Fixed under a chest's 20 mm pine lid, this part gives the lock's bolt something to hold. Measured down from the lid's underside and sideways from the key's axis, the bolt's nose lies between 27 and 35 mm down, is 4 mm thick front to back, and moves sideways so that its tip goes from 12 to 22 mm; the lock plate's top is 43 mm down, the front wall is cut back to 22 mm ahead of the nose's centre, and its rim is notched 8 mm deep and 52 mm wide. The lid's swelling and swing shift the part up to 7.4 mm forward, and with the lid shut it must engage up to 6.5 mm off centre either way; a lift on the locked lid loads it with 110 N, and 60 are needed a year.

Seasonal movement of the lid decides the shape. The leg hangs edge-on to the front, so the bolt passes through it sideways, and its eye is long in the direction the lid moves: 18 mm for a 4 mm nose, or 7 mm either way.

It is 2.5 mm S235 steel, laser cut and bent once with an inside radius of 2.5 mm. The leg is 26 mm wide and leaves 9 mm to the cut-back wall, more than the 7.4 mm needed. It ends 42 mm down, 1 mm above the lock plate.

Below the eye a bar 6 mm high takes the bolt's load. As a beam over 18 mm it sees 110 x 18 / 4 / 15 = 33 MPa.

The foot is 56 mm long, with two 5.2 mm holes for rivets through the lid, which hold better than short screws in pine. It runs out over the rim, where the notch leaves room for the rivet heads.

CAD program (FreeCAD, mm):

```python
"""Catch. Its eye is long, since it moves with the lid's width.

z = 0 is the lid's underside, and y = 0 the centre of the bolt's nose, with y to the front.
x = 0 is the leg's far face, 17.5 mm from the key's axis, and x runs back toward that axis.
"""

import FreeCAD as App
import Part
from FreeCAD import Vector

HEIGHT = 780
Y_OUT = 304
WALL, FIT = 20, 0.2
Y_IN = Y_OUT - WALL
RIM = HEIGHT - WALL
IRON = 2.5  # sheet for hinges, lock and brackets
RIVET_D = 5
KEY_Z = 665
POST_H = 12.5
NECK_H = 4.5
NOSE_Z = 60
NOSE_H = 8
BOLT_Y = IRON + POST_H + NECK_H / 2
CATCH_X, CATCH_FOOT, CATCH_W, CATCH_EYE = 15, 11, 26, 18
CATCH_RIVETS = (-284, -250)


def edges_along_x(shape):
    return [e for e in shape.Edges if abs(e.tangentAt(e.FirstParameter).x) > 0.99]


rivets, eye = [BOLT_Y - Y_IN - y for y in CATCH_RIVETS], KEY_Z + NOSE_Z - RIM

foot_end = CATCH_X + IRON + CATCH_FOOT
foot = Part.makeBox(
    foot_end - 2 * IRON,
    rivets[0] - rivets[1] + 2 * CATCH_FOOT,
    IRON,
    Vector(2 * IRON, rivets[1] - CATCH_FOOT, -IRON),
)
for y in rivets:
    hole = Part.makeCylinder((RIVET_D + FIT) / 2, 3 * IRON, Vector(CATCH_X + IRON, y, -2 * IRON))
    foot = foot.cut(hole)

section = Part.Face(
    Part.makePolygon(
        [
            Vector(2 * IRON, -CATCH_W / 2, -IRON),
            Vector(2 * IRON, CATCH_W / 2, -IRON),
            Vector(2 * IRON, CATCH_W / 2, 0),
            Vector(2 * IRON, -CATCH_W / 2, 0),
            Vector(2 * IRON, -CATCH_W / 2, -IRON),
        ]
    )
)
bend = section.revolve(Vector(2 * IRON, 0, -2 * IRON), Vector(0, -1, 0), 90)

leg_low, leg_top = eye - 7, -2 * IRON
leg = Part.makeBox(IRON, CATCH_W, leg_top - leg_low, Vector(0, -CATCH_W / 2, leg_low))
low_edges = [e for e in edges_along_x(leg) if e.CenterOfMass.z < leg_low + 0.01]
leg = leg.makeFillet(4, low_edges)

eye_low, eye_top = eye - 1, eye + NOSE_H + 2
slot = Part.makeBox(3 * IRON, CATCH_EYE, eye_top - eye_low, Vector(-IRON, -CATCH_EYE / 2, eye_low))
slot = slot.makeFillet(1, edges_along_x(slot))

result = foot.multiFuse([bend, leg.cut(slot)]).removeSplitter()
Part.show(result)
```
